- Shaft of a hoist motor whose rotor slides 1.5 mm endways to free its brake.
- Datum: the motor's flange face; plus is toward the brake.
- Coupling hub, bore 19, 6 mm keyway: −91 to −61.
- Roller bearings, bore 30, that let the shaft slide: −44 to −28 and 146 to 162.
- Seals: 30 mm lips at −52 to −45 and 163 to 170; a 40 mm lip at 137 to 144.
- Thrust bearing, smallest bore 35, slides over the shaft: −22 to −10.
- Stop sleeve, bore 35, between thrust bearing and rotor: −8.5 to 42.
- Rotor, bore 36: 42 to 126.
- Brake wheel, bore 28, 8 mm keyway, adjustable endways: 176 to 212.
- Nut M24 × 1.5, 15 mm long, from 212, with 3 mm of adjustment outward.
- Torque 31 N m, 68 N m at starting. A spring pushes the rotor toward the brake with up to 580 N.
- 160 a year, in millimetres throughout.

The spring's push has to reach the brake nut through this shaft, so the thickest part, 40 mm, stands behind the rotor as a shoulder from 126 to 146 mm. The diameters fall away from it both ways: 36, 35, 30 and 19 mm toward the coupling, 30, 28 and 24 mm toward the brake. Each neighbour therefore slides on from its own end. The shoulder also carries the 40 mm seal.

Rotor and coupling seats are 0.04 mm over size for a press. The brake seat is slightly under 28 mm, so the wheel can move on its key. The M24 × 1.5 thread runs on to 240 mm, 13 mm past the nut, which covers the 3 mm of adjustment.

The shaft is C45, turned from both ends, with its journals ground in one holding so that the narrow air gap stays even. The weakest section is the 19 mm keyseat, at about 94 MPa in starting.

Two low steps have 45° chamfers of their own. Left sharp, the rotor seat's edge at 42 mm, 0.57 mm high, would scrape in the press, so it has 0.5 mm. The 30 mm journal's edge at 173 mm, 1.02 mm high, could cut the seal's lip as it slides on and so let grease reach the brake. It has 1 mm, which leads the lip up from the brake seat. That chamfer begins at 172 mm, and at 170.5 mm when the shaft slides 1.5 mm to free the brake, so it stays clear of the seal, which ends at 170 mm.

The model, in CadQuery:

```python
"""Motor shaft."""

import cadquery as cq

PRESS, SEAT, SLIP, RUN = 0.04, 0.012, 0.04, 0.1  # hub on its shaft, bearing journal m5, pushed in by hand, in a bush
CORE_Z = (42, 126)
BOSS_END = -53
FRONT_BEARING_Z = -44
REAR_BEARING_Z = 146
BRAKE_HUB = (176, 212)
BRAKE_THREAD = (24, 1.5)
FAST_D = 19  # the shaft's coupling end
KEYS = {  # DIN 6885: shaft, width, height, length, middle
    "motor": (FAST_D, 6, 6, 25, -78), "brake": (28, 8, 7, 22, 193)}


def step(d, start, end, lower=0, upper=0):
    """Cylinder between two heights, with a chamfer on its lower and upper edge where given."""
    body = cq.Workplane("XY", origin=(0, 0, start)).circle(d / 2).extrude(end - start)
    if lower:
        body = body.faces("<Z").edges().chamfer(lower)
    if upper:
        body = body.faces(">Z").edges().chamfer(upper)
    return body


def key_floor(key): return key[0] / 2 - {6: 3.5, 8: 4}[key[1]]


def key_seat(key):
    """Cutter for the seat of a parallel key, on the +x side of the shaft."""
    plane = cq.Plane(origin=(key_floor(key), 0, key[4]), xDir=(0, 0, 1), normal=(1, 0, 0))
    return cq.Workplane(plane).slot2D(key[3], key[1]).extrude(10)


COUPLING_Z = -100
SHAFT_END = BRAKE_HUB[1] + 28
JOURNAL_END = BRAKE_HUB[0] - 3
LEAD = 0.5
ROTOR_LEAD, SEAL_LEAD = 0.5, 1  # 45 degree chamfers for the rotor and the brake's seal

result = (
    step(FAST_D + PRESS, COUPLING_Z + 5, BOSS_END - 6, lower=LEAD)
    .union(step(30 + SEAT, BOSS_END - 6, FRONT_BEARING_Z + 16, lower=LEAD))
    .union(step(35 - RUN, FRONT_BEARING_Z + 16, CORE_Z[0], lower=LEAD))
    .union(step(36 + PRESS, CORE_Z[0], CORE_Z[1], lower=ROTOR_LEAD))
    .union(step(40, CORE_Z[1], REAR_BEARING_Z, lower=LEAD, upper=LEAD))
    .union(step(30 + SEAT, REAR_BEARING_Z, JOURNAL_END, upper=SEAL_LEAD))
    .union(step(28 - SLIP / 2, JOURNAL_END, BRAKE_HUB[1] - 6, upper=LEAD))
    .union(step(BRAKE_THREAD[0], BRAKE_HUB[1] - 6, SHAFT_END, upper=LEAD))
)

for key in ("motor", "brake"):
    result = result.cut(key_seat(KEYS[key]))
```
